A rack power unit needs its front, top, bottom and ends closed round a rear tray, and the tray's earth must reach this piece too. The tray is 428.7 mm wide and 41.05 mm high; its outer face lies 56.5 mm behind the front. It offers M4 threads in both ends, 11 mm above and below mid-height and 51 mm behind the front, with bare zinc round them. Their screws have heads 7 mm across. Mounting ears sit against the ends, which must be 432 mm apart, and reach 45 mm back. Each ear is held by M4 screws 11 mm above mid-height at 9 mm from the front, and 11 mm below at 34 mm. The rack allows 44.4 mm of height. A 150 N push on a plug passes through the ends to the ears. The unit stands in a dry room, and 20,000 are made a year.

One sheet does all five sides, so the only joint is the one to the tray. It is 1 mm galvanised steel, stamped, folded and powder coated. The two ends are folded last. The corners stay open by 0.2 mm, with a relief at the bends, so no welding is needed.

At 43.65 mm high outside, it leaves 0.3 mm above and below the tray. At each tray screw the end is pressed inward by 0.5 mm to form a flat seat 7.4 mm square. The ends therefore meet the tray only at these four seats, with 0.15 mm of play to close. The seats are left unpainted, so the screws clamp zinc on zinc and earth the cover.

Holes there are 4.5 mm. The ear screws need thread, so their holes are tapped in collars drawn 1.2 mm inward, which gives 2.2 mm of thread with the sheet.

CAD program (FreeCAD, mm):

```python
"""Cover, drawn lying with its front up: the front's outer face is z = 0 and depth runs toward -z; y is height from the middle, x is width."""

import FreeCAD as App
import Part
from FreeCAD import Vector

WIDTH, HEIGHT, DEPTH = 432, 44.45 - 0.8, 56.5  # the height is that of a 1U panel
T, COVER_BEND = 1, 1
CORNER_GAP, CORNER_RELIEF = 0.2, 0.5
SCREW_PITCH, SCREW_INSET, M4_CLEAR = 22, 5.5, 4.5  # the screws in the ends: apart in height, from the rear, their holes
SEAT, SEAT_DEPTH, SEAT_CORNER = 7.4, 0.5, 1  # seats under their heads, which bear zinc on zinc on the tray and earth the cover
COLLAR = {3: 1.1, 4: 1.2}  # height of the drawn collar for each thread size; this part has M4 only
EAR_COLUMNS = (9, 34)  # of the leg's holes, from the front
EAR_SCREWS = [(SCREW_PITCH / 2, EAR_COLUMNS[0]), (-SCREW_PITCH / 2, EAR_COLUMNS[1])]  # height, depth

ORIGIN, X, Y, Z = Vector(0, 0, 0), Vector(1, 0, 0), Vector(0, 1, 0), Vector(0, 0, 1)


def channel(along, span, depth, length, bend):
    """A face of sheet under z = 0 with two folded sides."""
    x, half = span / 2, length / 2 - bend - T
    across = Z.cross(along)
    outline = [
        (-x, -depth), (-x, 0), (x, 0), (x, -depth),
        (x - T, -depth), (x - T, -T), (T - x, -T), (T - x, -depth),
        (-x, -depth),
    ]
    profile = Part.makePolygon([across * u + Z * v - along * half for u, v in outline])
    sheet = Part.Face(profile).extrude(along * (2 * half))
    # inside of the bends, then outside
    for z, radius in ((-T, bend), (0, bend + T)):
        edges = [
            e for e in sheet.Edges
            if abs(e.CenterOfMass.z - z) < 1e-6 and abs(e.CenterOfMass.dot(along)) < 1e-6
        ]
        sheet = sheet.makeFillet(radius, edges)
    return sheet


# places on the folded ends, as (y, z)
COVER_SEATS = [(y * SCREW_PITCH / 2, SCREW_INSET - DEPTH) for y in (-1, 1)]
EAR_THREADS = [(y, -depth) for y, depth in EAR_SCREWS]

neck, trim = COVER_BEND + T + CORNER_RELIEF, 2 * (T + CORNER_GAP)
cover = channel(X, HEIGHT, DEPTH, WIDTH, COVER_BEND).fuse(channel(Y, WIDTH, DEPTH, HEIGHT, COVER_BEND))

# past the bends the sides widen and close the corners
for y in (-HEIGHT / 2, HEIGHT / 2 - T):
    cover = cover.fuse(Part.makeBox(WIDTH - trim, T, DEPTH - neck, Vector((trim - WIDTH) / 2, y, -DEPTH)))
for x in (-WIDTH / 2, WIDTH / 2 - T):
    cover = cover.fuse(Part.makeBox(T, HEIGHT - trim, DEPTH - neck, Vector(x, (trim - HEIGHT) / 2, -DEPTH)))

# seats pressed into the box from outside
seat_size = SEAT + 2 * SEAT_DEPTH
seat = Part.makeBox(2 * SEAT_DEPTH, seat_size, seat_size, Vector(-SEAT_DEPTH, -seat_size / 2, -seat_size / 2))
corners = [e for e in seat.Edges if abs(e.CenterOfMass.x) < 1e-6]
seat = seat.makeFillet(SEAT_CORNER + SEAT_DEPTH, corners)
rim = [e for e in seat.Edges if abs(e.CenterOfMass.x - SEAT_DEPTH) < 1e-6]
seat = seat.makeChamfer(SEAT_DEPTH, rim)
for side, pressed in ((-1, seat), (1, seat.rotated(ORIGIN, Z, 180))):
    for y, z in COVER_SEATS:
        raised = pressed.translated(Vector(side * (WIDTH / 2 - T), y, z))
        recess = pressed.translated(Vector(side * WIDTH / 2, y, z))
        cover = cover.fuse(raised).cut(recess)

# collars on the inner faces of the ends
for y, z in EAR_THREADS:
    collar = Part.makeCylinder((4 + T) / 2, COLLAR[4], Vector(T - WIDTH / 2, y, z), X)
    cover = cover.fuse(collar).fuse(collar.mirror(ORIGIN, X))

# holes through both ends
for y, z in COVER_SEATS:
    cover = cover.cut(Part.makeCylinder(M4_CLEAR / 2, 2 * WIDTH, Vector(-WIDTH, y, z), X))
for y, z in EAR_THREADS:
    cover = cover.cut(Part.makeCylinder(4 / 2, 2 * WIDTH, Vector(-WIDTH, y, z), X))

result = cover.removeSplitter()
Part.show(result)
```
